- Closes one end of a wardrobe's drawer base and braces the front leg against the rear leg.
- Heights are from the floor. The legs are 60 mm square, 385 high and 360 apart, face to face.
- Each facing leg surface has a groove 12.6 wide and 12.5 deep, from 92 to 375 high, with fully rounded ends. Its outer wall lies 5 inside the leg's outer face.
- A lid rests on the legs at 385. The undersides of the neighbouring rails, which the panel lines up with, are at 82.
- Drawer guides begin 44 inside the legs' outer faces.
- Load: 200 N from front to back at floor level, when the wardrobe is slid.
- Bedroom air, 35 to 65 % humidity. The outer face is seen, beside oak.
- 1600 a year.

A solid board 360 wide would swell about 3 mm at 65 % humidity and strain the legs, so the panel is 12 mm plywood, veneered with oak and routed from the sheet. The groove leaves 0.6 for variation in the sheet's thickness.

It measures 384 × 303. Each upright edge enters its groove by 12, which leaves 0.5 for glue. The corners are notched 12 × 23, so that the panel's shoulders cover the ends of the grooves.

The 23 comes from the cutters. The groove's straight part starts 16.3 from the panel's top and bottom edges, and the notch has a 6 mm inside radius that reaches to 17. It clears by 0.7.

The push brings 100 × 234 = 23400 N·mm to each joint. Even on one glued face of 257 × 12, that is only about 0.2 MPa.

The model, in OpenSCAD:

```openscad
// End panel. The origin is at its middle, 233.5 above the floor; Z points up.

$fn = 96;

DEPTH = 480;
POST = 60;  // the legs' width
LEG_H = 385;  // the legs' height
UNDER = 82;  // clear above the floor
END_T = 12;
END_TONGUE = 12;
END_NOTCH = 23;
NOTCH_R = 6;
END_W = DEPTH - 2 * POST;
END_H = LEG_H - UNDER;

size = [END_T, END_W + 2 * END_TONGUE, END_H];

module notches() {
    for (y = [-1, 1], z = [-1, 1])
        translate([y * size[1] / 2, z * size[2] / 2])
            offset(r = NOTCH_R)
                square([2 * (END_TONGUE - NOTCH_R), 2 * (END_NOTCH - NOTCH_R)], center = true);
}

// drawn in the YZ plane
rotate([90, 0, 90])
    linear_extrude(height = size[0], center = true)
        difference() {
            square([size[1], size[2]], center = true);
            notches();
        }
```
